- The blade forms a row of sample wells in an agarose gel 5 mm thick, for loading with multichannel pipettes at 9 mm pitch. At least 20 wells, 30 µl each.
- Datum: middle of the top edge of the bar it is clamped to.
- Tray floor: 34 mm below. The tray is 199.8 mm wide there and 200.4 mm at 18.5 mm below the datum.
- M4 thumb screws, with heads 9 mm in diameter, pass through the blade 53 mm either side of centre and 9 mm down.
- The gel left under the wells must be adjustable from 1 to 2 mm with the screws loosened.
- A tooth may be knocked sideways at its tip with 10 N.
- Gel is poured at 60 °C. The blade must pull out without tearing the wells.
- 4,000 a year, two per tank.

Twenty-two teeth at 9 mm span 195.5 mm. A twenty-third would reach 204.5 mm, wider than the tray. Gaps of 2.5 mm leave teeth 6.5 mm wide.

I mould the blade from polycarbonate, 2 mm thick. With 2 mm of gel left below, a well holds 6.5 × 2 × 3 = 39 µl. Ten newtons on a tooth 14 mm long gives 140 / 4.33 = 32 MPa, about half of yield. Tooth corners are rounded by 0.5 mm. Edges square to the faces would drag in the mould as the teeth shrink onto the steel between them, so all edges and both slots have 0.5° of draft. The blade narrows away from the bar and the slots widen, by only 0.02 mm a side over the 2 mm.

The blade is 32.5 mm high, so at mid-setting its tips stand 1.5 mm above the tray's floor. Upright slots, 6 mm long and 4.3 mm wide, let it move 1 mm each way: 0.5 to 2.5 mm of gel. The screw heads still cover the slots at both ends.

At 199 mm wide, the solid part keeps about 0.7 mm a side in the tray. It begins 14 mm above the tips, well clear of the gel.

The model, in CadQuery:

```python
"""Blue blade."""

import cadquery as cq

M4 = 4
M4_CLEAR = 4.3
FINE_DRAFT = 0.5  # away from the bar the outline narrows and the slots widen
BLADE_W, BLADE_H, TOOTH_H, TOOTH_GAP, BLADE_TRAVEL = 199, 32.5, 14, 2.5, 1
BLUE_BLADE = dict(thickness=2, teeth=22, pitch=9)  # 20 wells at the multichannel pitch and 2 for markers
THUMB_Y = 53
THUMB_DROP = 9


def blade(thickness, teeth, pitch):
    """The top edge lies on y = 0, the side against the bar on z = 0."""
    # the teeth's upper ends lie inside the solid part
    comb = (
        cq.Workplane("XY", origin=(0, TOOTH_H - BLADE_H, 0))
        .rarray(pitch, 1, teeth, 1)
        .rect(pitch - TOOTH_GAP, 2 * TOOTH_H)
        .extrude(thickness, taper=FINE_DRAFT)
    )
    # slots for the height setting, under the screws' heads
    slots = (
        cq.Workplane("XY")
        .pushPoints([(THUMB_Y, -THUMB_DROP), (-THUMB_Y, -THUMB_DROP)])
        .slot2D(M4 + 2 * BLADE_TRAVEL, M4_CLEAR, 90)
        .extrude(thickness, taper=-FINE_DRAFT)
    )
    return (
        cq.Workplane("XY", origin=(0, -(BLADE_H - TOOTH_H) / 2, 0))
        .rect(BLADE_W, BLADE_H - TOOTH_H)
        .extrude(thickness, taper=FINE_DRAFT)
        .union(comb)
        .edges("not(<Z or >Z)")  # the corners, which lean with the draft
        .fillet(0.5)
        .cut(slots)
    )


result = blade(**BLUE_BLADE)
```
